This bolt clamps a guide rod to the plate of an air cylinder; there are two in each cylinder and 8,000 a year. Taking the floor of the plate's counterbore as datum, the room above is 23.5 mm across and 6.5 mm deep, and nothing may stand out of it because tools lie flat on the plate. Below are a 13.5 mm clearance hole 6.5 mm long and then the rod, tapped M12 for 23 mm. It is tightened from the front to 40 N m, about 17 kN of clamping force, and must stay tight through a knock at every stroke's end, so its thread takes anaerobic locker.

An ordinary M12 cap head is 12 mm high and the room is 6.5 mm, so the head is low and wide: 6 mm high and 22 mm across. Its flat underside, from 21 mm in to the 13.5 mm hole, has 203 mm² and presses on the plate with about 84 MPa at full clamping force.

An 8 mm hexagon socket goes 4.5 mm deep. The thinnest path for the load runs from the socket's corner to the neck, about 2.4 mm through and 82 mm² around, or some 207 MPa. Hardening to class 10.9 leaves ample reserve there.

The shank is 25 mm long. With 6.5 mm in the plate, 18.5 mm enters the rod, about one and a half diameters. The first 3 mm under the head is plain, and the tip is chamfered.

At 8,000 a year, cold heading 23MnB4 in two blows and rolling the thread wastes almost no steel.

The model, in CadQuery:

```python
"""Guide bolt. M12 with a wide, low head that bears on z = 0."""

import cadquery as cq

EDGE = 0.5  # the head's broken edges, and the cone under the head
M12 = 12
BOLT_L = 25
GUIDE_HEAD_D, GUIDE_HEAD_H, GUIDE_SOCKET_AF, GUIDE_SOCKET_DEPTH = 22, 6, 8, 4.5
GUIDE_BOLT_POINT = 1


def half_section(points):
    """The closed outline (radius, z) of a round piece."""
    return cq.Workplane("XZ").polyline(points).close()


GUIDE_BOLT_OUTLINE = [(0, -BOLT_L), (M12 / 2 - GUIDE_BOLT_POINT, -BOLT_L), (M12 / 2, GUIDE_BOLT_POINT - BOLT_L), (M12 / 2, -EDGE), (M12 / 2 + EDGE, 0), (GUIDE_HEAD_D / 2 - EDGE, 0), (GUIDE_HEAD_D / 2, EDGE),
                      (GUIDE_HEAD_D / 2, GUIDE_HEAD_H - EDGE), (GUIDE_HEAD_D / 2 - EDGE, GUIDE_HEAD_H), (0, GUIDE_HEAD_H)]

bolt = half_section(GUIDE_BOLT_OUTLINE).revolve(360, (0, 0), (0, 1))
socket = (
    cq.Workplane("XY")
    .transformed(offset=(0, 0, GUIDE_HEAD_H), rotate=(0, 0, 30))
    .polygon(6, GUIDE_SOCKET_AF, circumscribed=True)
    .extrude(-GUIDE_SOCKET_DEPTH)
)

result = bolt.cut(socket)
```
